Please design the cap that holds down the motor of a small solar toy car and carries the car's panel arm.

Datum: the motor's vertical axis, at the top face of the chassis well, which is 28 mm across. The motor, 24.4 mm across, stands 4.6 mm above that face; its rear bush, 6 mm across, adds 0.5 mm. Two 1.2 mm leads leave side by side at the rear, from an outlet 3 mm wide and 1.7 to 3.3 mm up. The chassis has two posts, 7 mm across with 1.8 mm pilot holes, 17.75 mm to the left and right, for 2.3 × 6 screws with 4.4 mm heads.

The arm ends in a split plug, 5.7 mm across with a spring band of 6.0 mm, which enters 5 mm from above. It must turn by hand and stay put; the arm tips it with up to 17 mN m. A drink can's lid leaves 16 mm of room in front of the axis. Children fit this cover outdoors or at a table. 100,000 a year.

The cover has to clamp, guide the leads and be a bearing, all in one ABS moulding parted at its rim.

The hollow is 4.57 mm deep for a motor standing 4.6 mm proud, so the roof pinches it by 0.03 mm as the screws seat. A deeper recess in the middle clears the rear bush. Two ears on the posts have counterbores with a 1.2 mm floor, which leaves 4.8 mm of each screw in the chassis.

A rear notch, 3.3 mm wide at its top and flared at the mouth, drops over the 3 mm outlet. It passes the leads and keeps the motor from turning.

On top stands a socket 9.2 mm across with a 5.8 mm bore, 5 mm deep. It closes the plug's 6.0 mm band by 0.2 mm, which gives the swivel its friction, and its 1.7 mm wall backs the plug when the arm leans.

CAD program (build123d, mm):

```python
"""Motor cover."""

from math import radians, tan
from build123d import *

DRAFT = 1.0
LEAD_IN = 0.3
EDGE_R = 0.3
WELL_D = 28
WELL_BORE = 24.6
POST_X, POST_D, WEB_W = 17.75, 7, 4
COVER_H, COVER_ROOF, COVER_EAR_FLOOR, COVER_PINCH = 5.8, 1.2, 1.2, 0.03  # the roof bears on the motor
SOCKET_D, SOCKET_H, SOCKET_BORE, SOCKET_DEPTH = 9.2, 5.5, 5.8, 5
WIRE_NOTCH_W, WIRE_NOTCH_H = 3.3, 3.5  # passes both leads, and keys the motor by their outlet
CLEAR_D = 2.6
COUNTERBORE_D = 4.8
MOTOR_BOSS_D = 6
MOTOR_TAIL_H = 0.5
SIDES = (-1, 1)
LOW = (Align.CENTER, Align.CENTER, Align.MIN)


def lean(height, angle=DRAFT):
    """How far a drafted wall leans in over a height."""
    return abs(height) * tan(radians(angle))


def block(x, y, z, r=0, angle=DRAFT):
    """A drafted block. It spans x and y at z[0] and narrows toward z[1]; r rounds its upright corners."""
    with BuildPart() as part:
        with BuildSketch(Plane((sum(x) / 2, sum(y) / 2, z[0]), x_dir=(1, 0, 0), z_dir=(0, 0, z[1] - z[0]))):
            if r:
                RectangleRounded(abs(x[1] - x[0]), abs(y[1] - y[0]), r)
            else:
                Rectangle(abs(x[1] - x[0]), abs(y[1] - y[0]))
        extrude(amount=abs(z[1] - z[0]))
        draft(part.faces().filter_by(lambda f: abs(f.normal_at().Z) < 0.5), Plane((0, 0, z[0]), z_dir=(0, 0, z[1] - z[0])), angle)
    return part.part


def post(d, z, at=(0, 0), angle=DRAFT):
    """A drafted round post, d across at z[0] and narrowing toward z[1]."""
    with BuildPart() as part:
        with Locations(Plane((*at, z[0]), x_dir=(1, 0, 0), z_dir=(0, 0, z[1] - z[0]))):
            Cone(d / 2, d / 2 - lean(z[1] - z[0], angle), abs(z[1] - z[0]), align=LOW)
    return part.part


def lead_in(d, z, way, at=(0, 0), size=LEAD_IN):
    """The chamfer at the mouth of a hole that opens toward way (1 up, -1 down)."""
    return post(d + 2 * size, (z, z - way * 1.5 * size), at, 45)


def slab(points, y):
    """An outline of (x, z) points, extruded over the span y."""
    with BuildPart() as part:
        with BuildSketch(Plane.XZ.offset(-y[0])):
            Polygon(*points, align=None)
        extrude(amount=y[1] - y[0], dir=(0, 1, 0))
    return part.part


def across(width, centre=0):
    return centre - width / 2, centre + width / 2


def cover_room():
    return post(WELL_BORE + 0.1, (0, COVER_H - COVER_ROOF - COVER_PINCH))


def wire_notch():
    """Flared at its mouth, so that it finds the motor's outlet."""
    mouth, top = WIRE_NOTCH_W / 2 + lean(WIRE_NOTCH_H), WIRE_NOTCH_W / 2
    half = [(mouth + LEAD_IN, 0), (mouth, 2 * LEAD_IN), (top, WIRE_NOTCH_H)]
    return slab([*half, *((-x, z) for x, z in half[::-1])], (-WELL_D / 2 - 0.5, -WELL_BORE / 2 + 1))


top = COVER_H + SOCKET_H
with BuildPart() as cover:
    add(post(WELL_D + 0.2, (0, COVER_H)))
    for side in SIDES:
        add(post(POST_D + 0.3, (0, COVER_H), (side * POST_X, 0)))
    fillet(cover.edges().group_by(Axis.Z)[-1], EDGE_R)
    add(block((-POST_X, POST_X), across(WEB_W + 0.2), (0, COVER_H)))
    add(post(SOCKET_D, (COVER_H, top)))
    fillet(cover.edges(Select.LAST).filter_by(GeomType.CIRCLE), EDGE_R)
    add([cover_room(), wire_notch(), lead_in(WELL_BORE + 0.1, 0, -1)], mode=Mode.SUBTRACT)
    add(post(MOTOR_BOSS_D + 0.4, (0, COVER_H - COVER_ROOF + MOTOR_TAIL_H + 0.1)), mode=Mode.SUBTRACT)  # room for the motor's rear bush
    with Locations((0, 0, top)):
        Hole(SOCKET_BORE / 2, SOCKET_DEPTH)
    add(lead_in(SOCKET_BORE, top, 1), mode=Mode.SUBTRACT)
    for side in SIDES:
        add(post(COUNTERBORE_D + 0.1, (COVER_H, COVER_EAR_FLOOR), (side * POST_X, 0)), mode=Mode.SUBTRACT)
        with Locations((side * POST_X, 0, 0)):
            Hole(CLEAR_D / 2)

result = cover.part
```
